- The fixed nut on top of a drum stool's column; the seat's spindle turns in it to set the height. Datum: the tube's top end.
- Tube: 25.4 mm outside, 21 mm bore. The head is joined to it for good.
- Spindle: right-handed single-start 20 × 4 trapezoidal thread, 15° flanks, crests 20 mm, rounded root 17.1 mm. At the highest setting its lower end is level with the datum, and a 20 mm steel ring just below must hit the head.
- A 44 mm lock collar is jammed down on the head's top face.
- An M8 wing screw with 17 mm of thread presses a brass pad, 6.4 mm in diameter and 2.5 mm thick, on the spindle's crests.
- Load: 1,100 N down with 99 N·m of bending.
- Every millimetre above the datum raises the lowest seat.
- Number needed: 20,000 a year.

At the highest setting, only the thread above the tube's end holds the seat, so that length matters most. I give it 30 mm. Less a 1.5 mm chamfer at its top and as much for one on the spindle's end, that is 6.75 turns, and with a bore of 18.2 mm each turn bears on about 54 mm²: 1,100 / 364 = 3 MPa. The bending adds far more. Over 27 mm of thread, at its middle diameter of 19.1 mm, it shears at 99,000 / (π × 9.55² × 27) = 12.8 MPa, and each 4 mm of pitch passes that to a flank 0.9 mm deep: 12.8 × 4 / 0.9 = 57 MPa. Together that is about 60 MPa at the worst spot, without the lock collar's help, and S355 yields at about 345 MPa. So 30 mm is enough, and more would lift the lowest seat.

Below it, a 25.6 mm socket takes 16 mm of tube with 0.1 mm a side for copper brazing. The moment shears that joint at about 99,000 / (π × 12.7² × 16) = 12 MPa.

The 18.2 mm bore also leaves a ledge of 0.9 mm a side for the stop ring, though the thread's run-out cuts into it.

An outside of 38 mm leaves 8.75 mm of wall at the thread. The brass pad fills the inner 2.25 mm, so the M8 screw holds by 6.5 mm, about five turns, which is enough for a screw tightened by hand. It sits 8 mm below the top. The head is turned from S355 bar. Its M8 thread is plugged when it is chromed.

The model, in CadQuery:

```python
"""Head. z = 0 is its lower end; the tube's top end, the datum, is at z = 16.

HEAD_Z, HEAD_TOP and the other named heights are measured from the floor.
"""

from math import radians, tan
import cadquery as cq

PITCH = 4
FLANK = 15
NUT_BORE, NUT_ROOT_D, NUT_ROOT_W = 18.2, 20.5, 1.75  # the bore clears the round root
THREAD_CHAMFER = 1.5
HEAD_D, HEAD_L, HEAD_Z, HEAD_EDGE = 38, 46, 292, 1
HEAD_SOCKET, HEAD_SOCKET_D = 16, 25.6  # the tube is brazed in it
LOCK_L = 26
DROP, RISE = 26, 100  # the seat's travel
SHANK_L = 6
HEAD_TOP = HEAD_Z + HEAD_L
TUBE_TOP = HEAD_Z + HEAD_SOCKET
SPINDLE_Z = TUBE_TOP - RISE
SPIGOT_Z = HEAD_TOP + LOCK_L + DROP
THREAD_L = SPIGOT_Z - SPINDLE_Z
FULL_L = THREAD_L - SHANK_L - PITCH
STUD_D = 8
HEIGHT_SCREW_Z = HEAD_TOP - 8


def nut_groove():
    """One right-handed turn of the trapezoidal groove, rising from z = 0."""
    root, mouth = NUT_ROOT_D / 2, NUT_BORE / 2 - 0.25
    mouth_w = NUT_ROOT_W + 2 * (root - mouth) * tan(radians(FLANK))
    helix = cq.Wire.makeHelix(PITCH, PITCH, root)
    return (
        cq.Workplane("XZ")
        .polyline([(root, -NUT_ROOT_W / 2), (mouth, -mouth_w / 2), (mouth, mouth_w / 2), (root, NUT_ROOT_W / 2)])
        .close()
        .sweep(cq.Workplane(obj=helix), isFrenet=True)
    )


def nut_turns(z, start, end):
    """Where the turns of a nut that stands at height z begin, in step with the spindle."""
    first = start - PITCH + (SPINDLE_Z + FULL_L - z - start + PITCH // 2 + 1) % PITCH - 1
    return [(0, 0, h) for h in range(first, end + 1, PITCH)]


head = (
    cq.Workplane("XY")
    .circle(HEAD_D / 2)
    .extrude(HEAD_L)
    .edges("%CIRCLE")
    .chamfer(HEAD_EDGE)
    .faces(">Z")
    .workplane(origin=(0, 0, HEAD_L))
    .cskHole(NUT_BORE, NUT_BORE + 2 * THREAD_CHAMFER, 90)
)
head = head.cut(cq.Workplane("XY").circle(HEAD_SOCKET_D / 2).extrude(HEAD_SOCKET))

groove = nut_groove().val()
turns = [groove.moved(cq.Location(p)) for p in nut_turns(HEAD_Z, HEAD_SOCKET, HEAD_L)]
head = cq.Workplane(obj=head.val().cut(*turns).clean())

stud_hole = (
    cq.Workplane("YZ", origin=(0, 0, HEIGHT_SCREW_Z - HEAD_Z))
    .circle(STUD_D / 2)
    .extrude(-HEAD_D)
)
result = head.cut(stud_hole)
```
